At the left end of a gantry's beam we need a home switch and a hard stop for the carriage.

Datum: the beam's end face on its centre line; x runs along the beam toward the carriage, y forward. The beam is 20 × 20 mm with a 6.2 mm slot in each side and an M5 thread in its end.

The carriage has a steel plate from y 11.1 to 13.6 and a housing in front of it from y 13.6 to 23. Up to 12.5 mm above the centre line both end at the same left edge, which must stop at x 23; higher up the plate reaches 12 mm further left. The motor can push with 60 N.

The microswitch is 20 × 10 × 6.4 mm, with two 2.2 mm screws 9.5 mm apart. Its lever is in the middle of its thickness and is pressed when 8.6 mm from the screws' line. The housing should press it.

One per machine, 100 a year.

Stop and switch share one piece, so their distance can't drift. It is an angled shape with a key and a pad, which sintered PA12 gives without a tool.

A 3 mm plate lies on the beam's end under an M5 screw. A 3.6 mm cheek runs along the front to x 23, where the carriage's steel plate meets it. A key 5.8 mm wide in the slot stops the holder turning.

The 60 N acts about 7.6 mm outside the screw's head. That bends the end plate with 456 N mm; over 20 × 3 mm this is 15 MPa, well below what PA12 stands.

The switch's screws lie at x 14.4, which is 23 less 8.6, so the lever is fully pressed just as the carriage stops. A pad brings the switch forward to y 17.2. Its lever is then at y 20.4, in front of the steel plate and in the path of the housing.

The part in build123d (millimetres):

```python
"""Switch holder. Here x counts from the machine's middle, so the beam's end face is at x -184, and y points backward."""

from build123d import *

CLEAR = {2: 2.4, 2.2: 2.6, 2.9: 3.3, 3: 3.4, 3.5: 4, 4: 4.5, 4.2: 4.7, 5: 5.5}
PILOT = {2.2: 1.75, 2.9: 2.3, 3.5: 2.8, 4.2: 3.4}  # for screws that form their own thread
WHEEL_W = 10.2
WHEEL_SPACER = 6
SWITCH_HOLES = 9.5
SWITCH_PRESSED = 8.6
STEEL_T = 2.5
PROFILE = 20
SLOT_W = 6.2
BEAM_ENDS = (-184, 156)
PLATE_Y = WHEEL_W / 2 + WHEEL_SPACER  # a wheel plate's near face from the middle of the profile
X_COVER = (136, 179)
CARRIAGE_X, CARRIAGE_EDGES = -141, (-16, 41)
X_RANGE = (-4, X_COVER[0] - CARRIAGE_X - CARRIAGE_EDGES[1])
LEFT = (-1, 0, 0)
BACK = (0, 1, 0)
CUT = Mode.SUBTRACT
STANDING = (Align.CENTER, Align.CENTER, Align.MIN)


def facing(at, way, across=None):
    """The place at `at` whose z points along `way`."""
    return Location(Plane(origin=at, z_dir=way, x_dir=across))


def about(middle, size):
    return middle - size / 2, middle + size / 2


def block(x, y, z, mode=Mode.ADD):
    """A box between two values on each axis."""
    with Locations((sum(x) / 2, sum(y) / 2, sum(z) / 2)):
        Box(abs(x[1] - x[0]), abs(y[1] - y[0]), abs(z[1] - z[0]), mode=mode)


def bosses(points, way, d, length, mode=Mode.ADD):
    with Locations(*[facing(p, way) for p in points]):
        Cylinder(d / 2, length, align=STANDING, mode=mode)


def holes(points, way, d, depth):
    bosses(points, way, d, depth, CUT)


def outline(corners):
    """A sketch through corners (u, v) or (u, v, radius)."""
    with BuildSketch() as shape:
        Polygon(*[c[:2] for c in corners], align=None)
        for u, v, radius in (c for c in corners if len(c) > 2):
            fillet(shape.vertices().sort_by_distance((u, v, 0))[0], radius)
    return shape.sketch


def slab(axis, span, sketch, mode=Mode.ADD):
    """Extrudes a sketch along an axis; it lies in (y, z), (x, z) or (x, y)."""
    low, high = sorted(span)
    plane = {"x": Plane.YZ.offset(low), "y": Plane.XZ.offset(-high), "z": Plane.XY.offset(low)}[axis]
    extrude(plane * sketch, amount=high - low, dir=plane.z_dir, mode=mode)


X_SWITCH_X = CARRIAGE_X + CARRIAGE_EDGES[0] + X_RANGE[0] - SWITCH_PRESSED
CARRIAGE_FRONT = -PLATE_Y - STEEL_T
X_SWITCH_Y = CARRIAGE_FRONT - 3.6

end, half = BEAM_ENDS[0], PROFILE / 2
with BuildPart() as holder:
    slab("x", (end - 3, end), outline([(CARRIAGE_FRONT, -half), (half, -half, 2), (half, half, 2), (CARRIAGE_FRONT, half)]))
    block((end, X_SWITCH_X + SWITCH_PRESSED), (CARRIAGE_FRONT, -half), (-half, half))
    block(about(X_SWITCH_X + 2, 10), (X_SWITCH_Y, CARRIAGE_FRONT), (-half, half))
    block((end, X_SWITCH_X + 4), (-half, 3 - half), about(0, SLOT_W - 0.4))  # keys it in the groove
    holes([(end, 0, 0)], LEFT, CLEAR[5], 3)
    holes([(X_SWITCH_X, X_SWITCH_Y, z) for z in about(0, SWITCH_HOLES)], BACK, PILOT[2.2], -half - X_SWITCH_Y)

result = holder.part
```
